A walking robot's hips and feet each need a fork that lets a two-servo unit roll sideways; four are used a year. The datum is where the unit's roll axis (y, to the rear) and pitch axis cross. The fork's arms stand with their inner faces at y = −14.3 mm, at a 7 mm ball bearing, and y = 52 mm, at an output with a 7.8 mm hub and four M2 screws on a 10 mm square. Parts on the pitch axis sweep to 34.7 mm from the roll axis. At the hip the fork's back meets a horn, also with a 10 mm square of M2 threads, centred at y = 8 mm. At the foot it meets a sole with M2 threads at x ±5, y −5 and 47 mm. A stiff plate backs it in both places. Stall torque is 2 N m.

The sweep of 34.7 mm sets the height. I put the web's outer face 37 mm from the roll axis, so its inner face at 35.8 mm clears by about 1 mm, and the robot gains no more height than that. At the hip, though, M2 pan heads on the two front horn screws would stand 1.6 mm inside that face, at 34.2 mm, and could catch the sweeping parts. So those two screws have thin heads, 0.8 mm at most, which clear by 0.3 mm. The yoke is a U of 1.2 mm 5052 aluminium, 20 mm wide, laser-cut and folded. Both sets of holes go in the web, so one shape serves the hip and, turned over, the foot. The rear arm carries the torque. At its 8 mm lightening holes the section modulus is 75 mm³, so 2 N m gives 27 MPa. The front arm carries only the bearing, in a seat reamed to 7.02 mm for bonding. A stiff plate backs the web, except close to the rear fold. There the bare fold would see 3 × 2,000 / (20 × 1.2²) = 208 MPa of shear in a stall, above a yield of about 110 MPa, so even a short stall would twist the fork for good: alone, the fold bears only about 1.1 of the 2 N m. I therefore ask for an angle inside each fork's rear corner, as a piece of its own: 20 mm of extruded 20 × 10 × 2 mm angle in 6063-T6. Its long leg is bonded to the arm with epoxy, and its short leg is screwed through the web's holes at y = 47 mm, at the hip over the plate. A folded angle's inside radius would lie under the 4 mm screw heads; the extruded one is square inside, and its heel is rounded to 1.5 mm to sit in the fork's fold. The screws are M2 × 8, with their heads on the angle. At the foot they reach 4.8 mm into the sole; at the hip they pass through the plate's threads to nuts outside the web, and their heads, 29.2 mm from the roll axis, clear the unit, which reaches 22 mm there. Even alone, the angle sees only 3 × 2,000 / (20 × 2²) = 75 MPa, below its yield of about 100 MPa, and at the same twist the fork's fold sees 75 × 1.2 / 2 = 45 MPa. The program draws the fork alone: the model still lacks both this angle and the screws.

CAD program (FreeCAD, mm):

```python
"""Roll yoke. Fork of a hip or, upside down, of a foot. The origin is where roll and pitch axes cross."""

import FreeCAD as App
import Part
from FreeCAD import Vector

T = 1.2  # all brackets and covers
BEND = 1.2  # inside radius
STRIP = 20  # width at horns and bearings
LIGHT = 8  # lightening holes
M2_CLEAR = 2.2
CASE_W = 20
CASE_DOWN = 27
SPLINE_TOP = 14.5
PLAY = 0.3
HORN_HOLE = 8
HORN_SQUARE = 10
CHEEK = SPLINE_TOP + 0.2  # a fork's cheek slides over the spline, and the horn goes on outside it
HORN_HOLES = [(i * HORN_SQUARE / 2, j * HORN_SQUARE / 2) for i in (-1, 1) for j in (-1, 1)]
BEARING_W = 3
FLANGE_T = 0.8
BEARING_SEAT = 7.02  # reamed; the ring is set in with retaining compound on the bench, flange outside
PIVOT_L = 3
PIVOT_CHEEK = PIVOT_L + BEARING_W - FLANGE_T - T  # from a holder's inside to the fork's inside
HIP_YAW_BACK = 8  # yaw axis behind the pitch axis
ROLL_REACH = 37
ROLL_HOLES = (15, 27)
WEB_SCREWS_Y = (-5, 47)  # through a roll yoke's web; the rear pair also holds the angle in its corner
CROSS_IN = CASE_W / 2 + PLAY
ROLL_LUG = CROSS_IN + CASE_DOWN
ROLL_FRONT, ROLL_REAR = -CROSS_IN - PIVOT_CHEEK, ROLL_LUG + CHEEK
SOLE_SCREWS = [(x, y) for y in WEB_SCREWS_Y for x in (-5, 5)]


def rounded_block(y_min, y_max, top, radius):
    """Block, wider and deeper than the yoke, with its two top edges along x rounded."""
    block = Part.makeBox(2 * STRIP, y_max - y_min, top + STRIP, Vector(-STRIP, y_min, -STRIP))
    edges = [e for e in block.Edges if abs(e.CenterOfMass.z - top) < 1e-6 and abs(e.CenterOfMass.x) < 1e-6]
    return block.makeFillet(radius, edges)


def holes(face, d, centres, depth=T):
    """Round holes of one size, from a face into the sheet."""
    return [Part.makeCylinder(d / 2, depth, Vector(x, y, -depth)).transformed(face.toMatrix()) for x, y in centres]


def horn_face(face, centre=(0, 0)):
    """The 8 mm hole and the four screw holes that meet a horn."""
    screws = [(centre[0] + x, centre[1] + y) for x, y in HORN_HOLES]
    return holes(face, HORN_HOLE, [centre]) + holes(face, M2_CLEAR, screws)


front, rear = ROLL_FRONT - T, ROLL_REAR + T

# outside faces of the sheet, z outwards
front_face = App.Placement(Vector(0, front, 0), App.Rotation(Vector(1, 0, 0), 90))
rear_face = App.Placement(Vector(0, rear, 0), App.Rotation(Vector(1, 0, 0), -90))
web = App.Placement(Vector(0, 0, ROLL_REACH), App.Rotation())

# outline in x and z, round at the roll axis; it runs past the sheet at the top and at both ends
r, y, top = STRIP / 2, front - T, ROLL_REACH + T
outline = Part.Wire([
    Part.Arc(Vector(-r, y, 0), Vector(0, y, -r), Vector(r, y, 0)).toShape(),
    Part.LineSegment(Vector(r, y, 0), Vector(r, y, top)).toShape(),
    Part.LineSegment(Vector(r, y, top), Vector(-r, y, top)).toShape(),
    Part.LineSegment(Vector(-r, y, top), Vector(-r, y, 0)).toShape(),
])
yoke = Part.Face(outline).extrude(Vector(0, rear - front + 2 * T, 0))

# folded sheet
yoke = yoke.common(rounded_block(front, rear, ROLL_REACH, BEND + T))
yoke = yoke.cut(rounded_block(front + T, rear - T, ROLL_REACH - T, BEND))

cuts = holes(front_face, LIGHT, [(0, z) for z in ROLL_HOLES], rear - front)  # through both cheeks
cuts += horn_face(rear_face)
cuts += holes(front_face, BEARING_SEAT, [(0, 0)])
cuts += horn_face(web, (0, HIP_YAW_BACK))  # at the hip, the front two screws have thin heads
cuts += holes(web, LIGHT, [(0, 22), (0, 34)])
cuts += holes(web, M2_CLEAR, SOLE_SCREWS)
yoke = yoke.cut(cuts)

result = yoke
Part.show(result)
```
